- Front half of a round, vented oil tank lying on its side. It slides over a pump and seals on a valve block.
- Datum: tank axis, 95 above the floor; z = 0 at the block's face, positive into the tank.
- Block: spigot 119.4 across, 14 long, with a 3.53 O-ring in a groove 114.4 across, z = 5.5 to 10.3. The tank is pulled off for cleaning.
- Everything on the block lies within 59 mm of the axis.
- Flange, welded on: 3 thick, hole 123.4. Its four M6 x 12 hexagon screws, heads 4 high, sit at (±54, ±54) and must come out past the tank.
- Rear cup, welded on: lip 174.6 across, entering 8 mm at z = 114.
- Filler neck, welded on: spigot 21.8, on top at z = 49.
- Capacity up to the seam: about 2.2 litres, pump included.
- 2,000 a year.

The tank has to be wide for its oil and narrow where it seals. Spinning forms both from one 1.5 mm blank of DC01 and needs only a mandrel, which suits 2,000 a year better than drawing dies. The cup is spun with a floor, which is then cut off on a lathe.

The neck is 120 inside. It squeezes the O-ring to 2.8 mm, or 21%, and passes the pump parts with 1 mm to spare. Its mouth opens to 122 at 20°, and this lead-in ends before the O-ring's groove, so the ring isn't cut as the tank slides on.

Over the screws the shoulder's outside is at about z = 22. A screw drawn out by its 12 mm has its head at 3 + 12 + 4 = 19, so it clears.

Behind the shoulder the shell is 175 inside. From z = 29 to 114 that holds 2.0 litres, and the shoulder adds the rest. A 22 mm hole takes the filler neck.

The model, in CadQuery:

```python
"""Tank front cup."""

import math
import cadquery as cq

TANK_D = 178
TANK_T = 1.5
TANK_NECK = 120
TANK_R = TANK_D / 2 - TANK_T
NECK_MOUTH, NECK_LEAD = 122, 20  # the neck's lead-in for the O-ring and its angle
NECK_Z = 0.5
SHOULDER_Z = 20
SHOULDER_RISE = 9
SHOULDER_R = 8
SEAM_Z = 114
FILLER_Z = 49
FILLER_HOLE = 22


def turned(*profile):
    """The solid that a closed list of (diameter, z) gives about the z axis."""
    return (
        cq.Workplane("XZ")
        .polyline([(d / 2, z) for d, z in profile])
        .close()
        .revolve(360, (0, 0), (0, 1))
    )


def front_cup_line(offset=0):
    """The cup's line, as (r, z), from the neck to the seam, offset outwards from the inside."""
    slope = math.atan2(SHOULDER_RISE, TANK_R - TANK_NECK / 2)
    sin, cos = math.sin(slope), math.cos(slope)
    tangent = SHOULDER_R * math.tan((math.pi / 2 - slope) / 2)
    low_z, high_z = SHOULDER_Z - tangent, SHOULDER_Z + SHOULDER_RISE + tangent
    low_r, high_r = SHOULDER_R - offset, SHOULDER_R + offset
    return [
        (TANK_NECK / 2 + offset, NECK_Z),
        (TANK_NECK / 2 + offset, low_z),
        (TANK_NECK / 2 + SHOULDER_R - low_r * sin, low_z + low_r * cos),
        (TANK_R - SHOULDER_R + high_r * sin, high_z - high_r * cos),
        (TANK_R + offset, high_z),
        (TANK_R + offset, SEAM_Z),
    ]


def neck_lead_in():
    mouth, under = NECK_Z, TANK_NECK - 0.4
    return [(NECK_MOUTH, mouth), (under, mouth + (NECK_MOUTH - under) / 2 / math.tan(math.radians(NECK_LEAD)))]


def cup(inside, outside):
    profile = cq.Workplane("XZ").moveTo(*inside[0])
    for line in (inside, outside[::-1]):
        profile = (
            profile.lineTo(*line[1])
            .tangentArcPoint(line[2], relative=False)
            .lineTo(*line[3])
            .tangentArcPoint(line[4], relative=False)
            .lineTo(*line[5])
        )
        if line is inside:
            profile = profile.lineTo(*outside[-1])
    return profile.close().revolve(360, (0, 0), (0, 1))


filler = (
    cq.Workplane("XZ", origin=(0, TANK_R, FILLER_Z))
    .circle(FILLER_HOLE / 2)
    .extrude(5, both=True)
)

result = (
    cup(front_cup_line(), front_cup_line(TANK_T))
    .cut(turned((0, 0), (NECK_MOUTH, 0), *neck_lead_in(), (0, SHOULDER_Z)))
    .cut(filler)
)
```
